A ball nut sits in a blind bore in an aluminium carriage, and this part presses it against the bore's floor. The nut is first centred by its screw, so the part must clamp without steering it sideways.

Datum: the nut's outer end face, and the bore's axis. The bore is 28.4 mm across and runs on 7.5 mm past the nut's end to the carriage's face; nothing may stand out there, because that face strikes a stop. The nut's end is flat between 21 and 27 mm diameter. A 16 mm screw turns through the middle, up to 0.2 mm off the axis.

Two M3 threads lie 16.5 mm each side of the axis. Each is at the bottom of a 7.4 mm counterbore that opens into the bore, with its floor 1 mm deeper than the nut's end. M3 cap heads are 3 mm high. Clamping force: 2 kN in all. We use 1,200 a year, indoors.

Each screw pulls 1,000 N on an ear that overhangs the nut, and the ear's neck decides the material. With its fillets, the neck is about 4.95 mm wide and 4 mm thick where the stress is highest, and the load acts 2.85 mm away: 1,000 × 2.85 / (4.95 × 4² / 6) = 216 N/mm². S355 steel carries that; 6061-T6 aluminium, which yields at 240 to 276 N/mm², would give way at a pull 11 to 28% higher, and a screw tightened by torque can reach that.

The shape is a flat ring, 27.6 mm outside, with two ears of 3.5 mm radius. It has 0.4 mm of play in the bore and 0.2 mm at the ears, so it doesn't push the nut off centre. The 18 mm hole keeps it clear of the turning screw.

At 4 mm thick, the ring and the 3 mm screw heads end 0.5 mm inside the carriage's face. The ears hang 1 mm above their floors, so the force goes into the nut.

A flat outline suits laser cutting. The 3.4 mm screw holes lie too near the edge for our beam and are drilled in a jig. The finish is blackening.

CAD program (build123d, mm):

```python
"""Keeper."""

from build123d import *

M3_CLEAR = 3.4
PASSAGE_D = 18
KEEPER_Y = 16.5
KEEPER_D = 27.6
KEEPER_T = 4
EAR_D, EAR_R = 7, 0.3
EARS = [(0, -KEEPER_Y), (0, KEEPER_Y)]

with BuildPart() as keeper:
    with BuildSketch() as outline:
        Circle(KEEPER_D / 2)
        with Locations(*EARS):
            Circle(EAR_D / 2)
        fillet(outline.vertices().filter_by(lambda v: KEEPER_D / 4 < abs(v.Y) < KEEPER_D / 2), EAR_R)
        Circle(PASSAGE_D / 2, mode=Mode.SUBTRACT)
        with Locations(*EARS):
            Circle(M3_CLEAR / 2, mode=Mode.SUBTRACT)
    extrude(amount=KEEPER_T)

result = keeper.part
```
